A mixer's beater has four blades made from two crossed closed loops, and this is the one that lies inside, at right angles to the other. The outer loop is a 6 mm wide strip, 50 mm across, whose flat inner faces at top and bottom are 92 mm apart; this loop touches both and is welded there, and a 3 mm pin on the beater's shaft passes through its top. Each blade pushes through batter with up to 16 N at 25 mm from the axis, the neighbouring beater turns 34 mm away, and the loop must bear dishwater and have no edge that traps food. Two a mixer come to 120,000 a year.

To lie inside and still sweep the same circle, the loop is 92 mm high and 50 mm wide. It is stainless 304 strip, 6 by 1.5 mm: the 6 mm lie along the direction of travel, so the strip is stiff against the batter's push.

The corners are bent to a 20 mm inside radius. That leaves a flat 7 mm long at top and bottom, just enough to seat the 6 mm strip that crosses it and to be welded there. It also gives round shoulders that rinse clean.

A 3.1 mm hole in the top takes the shaft's pin and centres the loop before welding.

Flat wire is pierced, bent round a former and butt welded into a ring. The joint lies half way down one side, away from both crossings, which are so of whole metal.

CAD program (FreeCAD, mm):

```python
"""Inner loop."""

import FreeCAD as App
import Part
from FreeCAD import Vector

LOOP_W = 50
LOOP_H = 95
LOOP_R = 20
STRIP_W = 6
STRIP_T = 1.5
LOOP_PIN = 3
inset = STRIP_T

loop_h = LOOP_H - 2 * inset


def rounded_box(width, height, radius):
    corner = Vector(-width / 2, -STRIP_W / 2, -LOOP_H / 2 - height / 2)
    box = Part.makeBox(width, STRIP_W, height, corner)
    edges = [e for e in box.Edges if abs(e.tangentAt(e.FirstParameter).y) > 0.99]
    return box.makeFillet(radius, edges)


opening = rounded_box(LOOP_W - 2 * STRIP_T, loop_h - 2 * STRIP_T, LOOP_R)

pin_hole = Part.makeCylinder(LOOP_PIN / 2 + 0.05, 8, Vector(0, 0, -4))

loop = rounded_box(LOOP_W, loop_h, LOOP_R + STRIP_T).cut(opening).cut(pin_hole)

result = loop
Part.show(result)
```
